- Joins a robot's gripper to its tool changer. Datum: z 0 on the tool flange, on its axis, with the gripper at negative z.
- Changer: flat underside at z -20, 71 mm across, M5 threads at (16, 8) and (-16, -8). Wires come out of its central 22 mm bore.
- Gripper body: 54 mm wide in x, 36 mm deep in y, top at z -38. M4 threads in both sides at y 0, z -54 and -65. The wires enter its top on the axis.
- The gripper's front cover comes off toward -y with the bracket in place.
- Load: 125 N sideways at the fingertips, 215 mm below the changer.
- Learners' hands come near it.
- 500 a year.

The gripper has threads in its sides and a cover that leaves forwards, so the bracket is a fork: a web under the changer and an ear down each side, open at front and back. It is milled from one block of 6061-T6, then tumbled and anodised, so no sharp edge meets a hand.

The worst push is along y, where the changer's screws stand closest. It makes 125 × 0.215 = 27 N m. The bracket is 40 mm deep and tilts about its edge, which puts about 815 N on the further M5 screw. That is little for it. The web is 14 mm thick: heads sink 6 mm and 8 mm stays beneath them.

The slot is 54.1 mm wide, so the body slides in without shake. The ears are 7 mm thick, enough for countersunk M4 heads, and end in a 20 mm radius. A 12.5 mm hole passes the wires, and 4 mm stays free above the gripper.

The model, in FreeCAD:

```python
"""Hand bracket."""

import FreeCAD as App
import Part
from FreeCAD import Vector

CLEAR = {3: 3.4, 4: 4.5, 5: 5.5, 6: 6.6, 8: 9, 10: 11}
CHANGER_L = 20
BRACKET_W, BRACKET_T, BRACKET_DROP, EAR_Z, BRACKET_SCREWS = 68, 40, 34, -56, 32
HAND_W = 54
EAR_SCREW_Z = (EAR_Z + 2, EAR_Z - 9)
SIDES = (1, -1)


def facing(point, way):
    """A place whose z points along way."""
    return App.Placement(Vector(*point), App.Rotation(Vector(0, 0, 1), Vector(*way)))


def holes(places, diameter, depth):
    """Holes that go down from each place. A thread is a hole of its major diameter."""
    hole = Part.makeCylinder(diameter / 2, depth, Vector(0, 0, -depth))
    return [hole.transformed(place.toMatrix()) for place in places]


def counterbores(places, size, sunk, depth):
    return holes(places, CAP_HEAD[size] + 0.7, sunk) + holes(places, CLEAR[size], depth)


def countersinks(places, size, depth, sunk=0.0):
    """Clearance holes for ISO 10642 screws whose heads lie that far below the places."""
    mouth = 1.12 * size + sunk
    height = mouth + 1 - size / 2
    head = Part.makeCone(size / 2, mouth + 1, height, Vector(0, 0, 1 - height))
    heads = [head.transformed(place.toMatrix()) for place in places]
    return heads + holes(places, CLEAR[size], depth)


CAP_HEAD = {3: 5.5, 4: 7, 5: 8.5, 6: 10, 8: 13, 10: 16}


def ear_places(x):
    return [facing((side * x, 0, z), (side, 0, 0)) for side in SIDES for z in EAR_SCREW_Z]


def bracket_places(z):
    return [facing((side * BRACKET_SCREWS / 2, side * 8, z), (0, 0, -1)) for side in SIDES]


x, r = -BRACKET_W / 2, BRACKET_T / 2
sides = Part.makePolygon([
    Vector(x, r, EAR_Z),
    Vector(x, r, -CHANGER_L),
    Vector(x, -r, -CHANGER_L),
    Vector(x, -r, EAR_Z),
])
end = Part.Arc(Vector(x, -r, EAR_Z), Vector(x, 0, EAR_Z - r), Vector(x, r, EAR_Z)).toShape()
profile = Part.Wire(sides.Edges + [end])
bracket = Part.Face(profile).extrude(Vector(BRACKET_W, 0, 0))

gap = HAND_W + 0.1
bracket = bracket.cut(
    Part.makeBox(gap, BRACKET_W, BRACKET_W, Vector(-gap / 2, -BRACKET_W / 2, -BRACKET_DROP - BRACKET_W))
)

cuts = counterbores(bracket_places(-BRACKET_DROP), 5, 6, BRACKET_DROP - CHANGER_L)
cuts += holes([facing((0, 0, -BRACKET_DROP), (0, 0, -1))], 12.5, BRACKET_DROP - CHANGER_L)  # cable way
cuts += countersinks(ear_places(BRACKET_W / 2), 4, 8)
for tool in cuts:
    bracket = bracket.cut(tool)

result = bracket.removeSplitter()
Part.show(result)
```
